In a small underwater lamp a round glass lies on an O-ring and has to be held there from the front.

- The lamp head has an internal thread M28 × 0.75, from its front face to 7 mm deep.
- The glass is 27 mm across and 3 thick; its front lies 6.5 mm below the face once the O-ring is squeezed.
- Light comes from a reflector 18.4 mm across, directly behind the glass, and should not be cut off more than necessary.
- The part must stay below the front face, so that a knock does not reach the glass through it.
- Water pressure pushes the glass inward, so only the O-ring's force has to be held.
- It must come out again to change a glass, under water-stained conditions.
- 40 a year.

With so little force to hold, a thin threaded ring is enough. I turn it from 6061-T6 bar, thread it and part it off.

It is 5 mm long, which fills the space in front of the glass and leaves it 1.5 mm below the face. The bore is 21 mm at the glass, so it bears on the outer 3 mm and clears the reflector's rim.

A straight bore of that size would shade the edge of the beam. The front half therefore opens to 25 mm. The wall there is 1.5 mm over the thread and 1.0 mm under it, still enough for a spanner.

For that spanner a slot 2.6 wide and 0.8 deep is milled across the front face. Both ends of the thread are chamfered 0.4, so the fine pitch starts easily. The ring is then anodised and its thread greased, because bare aluminium tends to seize in the aluminium head once water has stood in the thread.

The part in build123d (millimetres):

```python
"""Pod lamp ring; z runs from its front face toward the glass, and z = 0 lies 1.5 mm below the lamp head's front face."""

from build123d import *

SMALL_HEAD = dict(d=36, long=21, edge=1.5, spigot=31, ring=28, recess=1.5, ring_l=5, glass=3, seal=20.5, mouth=18.5, floor=20, ring_bore=21, led=18, lead=3.5)
RING_SLOT = (2.6, 0.8)
UP = (Align.CENTER, Align.CENTER, Align.MIN)


def section(points, about="z"):
    """Half section of a turned piece from (diameter, length) corners; a third number chamfers that corner."""
    corners = []
    for before, (d, z, *cut), after in zip(points[-1:] + points, points, points[1:] + points[:1]):
        here = Vector(d / 2, z)
        corners += [here + (Vector(p[0] / 2, p[1]) - here).normalized() * cut[0] for p in (before, after)] if cut else [here]
    with BuildSketch(Plane.XZ if about == "z" else Plane.XY) as sketch:
        Polygon(*corners, align=None)
    return sketch.sketch


window = SMALL_HEAD

d, bore, long = window["ring"], window["ring_bore"], window["ring_l"]
step = [(bore + 4, 0), (bore + 4, long / 2), (bore, long / 2)] if long > 4 else [(bore, 0, 0.5)]
with BuildPart() as ring:
    revolve(section([(d, 0, 0.4), *step, (bore, long), (d, long, 0.4)]), Axis.Z)
    Box(d, *RING_SLOT, align=UP, mode=Mode.SUBTRACT)  # for a ring spanner

result = ring.part
```
